This part holds a NEMA 23 stepper to the bed of a belt axis and sets its shaft square and in place. There are four axes in a machine, so 1,200 a year.

Datum: the shaft's axis, and the underside of the bed's web as z = 0.

- Web: 4 thick, with a 30 mm hole on the axis and four countersunk M4 holes at ±20 along the belt and ±13 across it.
- Motor, below: 56.4 square, pilot 38.1 × 1.6, M4 screws on a 47.14 square through a 5 mm flange. The shaft stands 21 out of its face.
- Pulley: flanges 23 across, hub 16 across and reaching down to z −4.7. Its set screws are tightened before the motor goes in.

On one axis, ribs leave 62 mm of width, and the motor lies horizontal with a brake: 1.5 kg and 116 long. On another, motor and mount go in through a notch 60 wide, and an upright stands 29 from the shaft's axis, along the belt. The belt pulls 70 N at rest and up to 270 N at stall.

Two round fits do the locating: the motor's pilot below and the web's hole above. I mill the mount from 6061 plate, 57 square and 8 thick, which passes between the ribs and through the notch, and clears the upright by 0.5.

The pilot sits in a 38.2 recess, 2 deep with a lead-in. A 29.9 spigot, 3 high, enters the web's hole and takes the belt's pull sideways: 270 N over 29.9 × 2.5, the height below its chamfer, is 3.6 MPa.

The bore is 25, so the mount slips over the 23 mm pulley after its set screws are tight. Those screws end up inside the mount and could not be reached later.

At 8 thick, the hub clears the motor's pilot by 1.7 and 17.7 of the shaft stays in the pulley. All eight M4 threads go right through: four take the motor's screws from below, four the web's from above. No nuts are needed in the narrow space.

The part in CadQuery (millimetres):

```python
"""Motor mount. z = 0 is the face that lies on the motor, 8 below the web's underside; x runs along the belt."""

import cadquery as cq


def pm(*sizes):
    """Each size to both sides of the middle."""
    return [side * size for size in sizes for side in (-1, 1)]


def grid(first, second):
    return [(a, b) for a in first for b in second]


LEAD_IN = 0.5
MOTOR_HOLES = grid(pm(23.57), pm(23.57))
PILOT_D = 38.1
MOUNT_S, MOUNT_T, MOUNT_BORE, SPIGOT_D, SPIGOT_H, MOUNT_SCREWS = 57, 8, 25, 30, 3, grid(pm(20), pm(13))
PILOT_SEAT = 2
PILOT_PLAY = 0.1
SPIGOT_PLAY = 0.1

mount = (
    cq.Workplane("XY")
    .box(MOUNT_S, MOUNT_S, MOUNT_T, centered=(True, True, False))
    .edges("|Z")
    .fillet(4)
    .faces(">Z")
    .workplane()
    .circle((SPIGOT_D - SPIGOT_PLAY) / 2)
    .extrude(SPIGOT_H)
    .faces(">Z")
    .edges()
    .chamfer(LEAD_IN)
    .faces(">Z")
    .workplane()
    .hole(MOUNT_BORE)
)

# NEMA 23 pilot
mount = (
    mount.faces("<Z")
    .workplane()
    .circle((PILOT_D + PILOT_PLAY) / 2)
    .cutBlind(-PILOT_SEAT)
    .faces("<Z")
    .edges(cq.selectors.RadiusNthSelector(-1))
    .chamfer(LEAD_IN)
)

mount = mount.faces("<Z").workplane().pushPoints(MOTOR_HOLES + MOUNT_SCREWS).hole(4)

result = mount
```
